The floor rails of a welding positioner are steel tubes, 60 wide and 80 mm high with an 8 mm wall and 10 mm outer corners, and each needs its open front end closed against spatter, dust and water. From the underside the end face rises upright for 48 mm, then leans back at 45° and meets the top 32 mm further back; the edge between the two faces is rounded to 4 mm. The closure is painted with the frame and takes knocks from pallet trucks; 300 are needed a year.

One piece has to cover two faces that meet at 45°. I cut it from 4 mm S235 by laser and bend it once, which saves a welded seam across the most exposed edge. The inside bend radius is 4 mm, so the plate lies against the rail's rounded edge.

The cap is 56 mm wide on a 60 mm tube. That leaves a 2 mm ledge on each side for the weld, and the upper end likewise stops about 4 mm short of the top edge. The lower end is flush with the rail's underside, so nothing hangs below it.

The corners stay square. At the bottom they stand nearly 3 mm outside the tube's rounded corners, which I accept for a plain blank.

The model, in build123d:

```python
"""Nose cap. The rail's upright end face is on x = 0, and z = 0 is the middle of the rail's height, so its underside is at z = -40."""

from math import pi, sqrt, tan
from build123d import *

TUBE_W = 60
TUBE_H = 80
CAP_T, NOSE_CHAMFER = 4, 32
UP = (0, 0, 1)


def outline(corners):
    """A sketch through corners (u, v), rounded where they are (u, v, radius)."""
    with BuildSketch() as sketch:
        Polygon(*[c[:2] for c in corners], align=None)
        for u, v, radius in (c for c in corners if len(c) == 3):
            fillet(sketch.vertices().sort_by_distance((u, v, 0))[0], radius)
    return sketch.sketch


def bent(middle, t, r):
    """The section of a sheet of thickness t along a middle line, with bends of inside radius r."""
    points = [Vector(*p) for p in middle]
    ways = [(b - a).normalized() for a, b in zip(points, points[1:])]
    sides = {1: [], -1: []}
    for point, before, after in zip(points, [ways[0], *ways], [*ways, ways[-1]]):
        mitre, turn = Vector(UP).cross(before + after) / (1 + before.dot(after)), before.cross(after).Z
        for side, corners in sides.items():
            corner = point + mitre * (side * t / 2)
            corners.append((corner.X, corner.Y, r if turn * side > 0 else r + t) if abs(turn) > 1e-6 else (corner.X, corner.Y))
    return outline(sides[-1] + sides[1][::-1])


top, half = TUBE_H / 2, CAP_T / 2
middle = [(half, -top), (half, top - NOSE_CHAMFER + half * tan(pi / 8)), (half / sqrt(2) - NOSE_CHAMFER + 3, top + half / sqrt(2) - 3)]
with BuildPart() as cap:
    extrude(Plane.XZ * bent(middle, CAP_T, CAP_T), TUBE_W / 2 - 2, both=True)

result = cap.part
```
